This upright side of a delivery robot's cabinet joins three floor plates and carries two door drives. Heights are from the floor, distances from the drive axle, doors ahead; left is as seen by someone who stands facing the doors. The plates' flanges end 194 mm left of the middle, with M4 nuts at heights 302, 591.5 and 825 mm, each 85 and 5 mm ahead and 70 mm behind. The drives have M4 nuts 203 mm left of the middle on a face 128 mm ahead, at 444 and 714 mm and 88 mm above and below each. Outside, a plastic pillar has M4 threads at 855 mm, 108 and 0 mm ahead. Its pegs need 13 mm grommets at 350 mm (108 ahead), 450 mm (52 ahead) and 627 mm (108 and 35 ahead). A side panel's feet rest 45 and 92 mm behind. Sill shocks put 740 N on the lowest plate's joint. 1,000 a year.

Everything here bolts to one of two planes, so a flat plate with a single bend does the job. I laser cut it from 2 mm DC01, which places all the holes in one cut, and zinc plate it.

The front edge turns outward into a 16 mm lip for the door drives. The lip runs from 329 to 829 mm, 27 mm past the outermost drive screws.

Holes for plates and drives are 4.3 mm, because they set the cabinet's squareness and the doors' position. The pillar's are 5.5 mm, as plastic grows with warmth. The shock shares out to 247 N a screw, 31 MPa on the hole's edge.

The top reaches 865 mm only where the pillar's screws sit and stops at 834 mm behind them. Two windows of 52 × 140 mm save 0.2 kg.

CAD program (CadQuery, mm):

```python
"""Left frame."""

import cadquery as cq

GROMMET_HOLE = 13
CLOSE = {4: 4.3, 8: 8.4}
FLOAT_HOLE = 5.5  # lets the plastic pillar grow round its M4 screws
DOOR_MID = 579
DOOR_PITCH = 270
ROOF_Z = 872
PILLAR_PEGS = [(-108, 350), (-52, 450), (-108, 627), (-35, 627)]
PILLAR_SCREWS = [(-108, 855), (0, 855)]
FRAME_X, FRAME_T, FRAME_FRONT, FRAME_REAR, FRAME_FOOT, FRAME_LIP = 194, 2, -128, 105, 294, 210
DECK_Z = 316
SHELF_Z = 577.5
CEILING_Z = 839
FLANGE_SCREW = 14
SIDE_SCREW_Y = (-85, -5, 70)
UNIT_SCREWS = [(203, z) for z in (-88, 0, 88)]

DECK_SCREW_Z, SHELF_SCREW_Z, CEILING_SCREW_Z = DECK_Z - FLANGE_SCREW, SHELF_Z + FLANGE_SCREW, CEILING_Z - FLANGE_SCREW
FLANGE_ROWS = (DECK_SCREW_Z, SHELF_SCREW_Z, CEILING_SCREW_Z)
SIDE_HOLES = [(y, z) for z in FLANGE_ROWS for y in SIDE_SCREW_Y]

top, shoulder = ROOF_Z - 7, CEILING_Z - 5
front = FRAME_FRONT + 2 * FRAME_T
middles = (DOOR_MID - DOOR_PITCH / 2, DOOR_MID + DOOR_PITCH / 2)
shape = [(front, FRAME_FOOT), (FRAME_REAR, FRAME_FOOT), (FRAME_REAR, shoulder), (14, shoulder), (14, top), (front, top)]

windows = (
    cq.Workplane("YZ", origin=(-FRAME_X, 0, 0))
    .pushPoints([(-4, middle + 8) for middle in middles])
    .rect(52, 140)
    .extrude(-FRAME_T)
    .edges("|X")
    .fillet(12)
)

web = (
    cq.Workplane("YZ", origin=(-FRAME_X, 0, 0))
    .polyline(shape)
    .close()
    .extrude(-FRAME_T)
    .edges("|X")
    .edges("not(<Y or >Y)")
    .fillet(6)
    .edges("|X and <Y")
    .fillet(3)
    .edges("|X and >Y")
    .fillet(8)
    .cut(windows)
    .pushPoints(SIDE_HOLES)
    .hole(CLOSE[4])
    .pushPoints(PILLAR_SCREWS)
    .hole(FLOAT_HOLE)
    .pushPoints(PILLAR_PEGS)
    .hole(GROMMET_HOLE)
)

# Front lip, bent to an inside radius of the sheet thickness
lip = (
    cq.Workplane("XY", origin=(0, 0, DOOR_MID - 250))
    .polyline([
        (-FRAME_X, front + FRAME_T),
        (-FRAME_X, FRAME_FRONT),
        (-FRAME_LIP, FRAME_FRONT),
        (-FRAME_LIP, FRAME_FRONT + FRAME_T),
        (-FRAME_X - FRAME_T, FRAME_FRONT + FRAME_T),
        (-FRAME_X - FRAME_T, front + FRAME_T),
    ])
    .close()
    .extrude(500)
    .edges("|Z and >X and <Y")
    .fillet(2 * FRAME_T)
    .edges(cq.selectors.NearestToPointSelector((-FRAME_X - FRAME_T, FRAME_FRONT + FRAME_T, DOOR_MID)))
    .fillet(FRAME_T)
    .copyWorkplane(cq.Workplane("XZ", origin=(0, FRAME_FRONT, 0)))
    .pushPoints([(-x, middle + z) for middle in middles for x, z in UNIT_SCREWS])
    .hole(CLOSE[4])
)

result = web.union(lip)
```
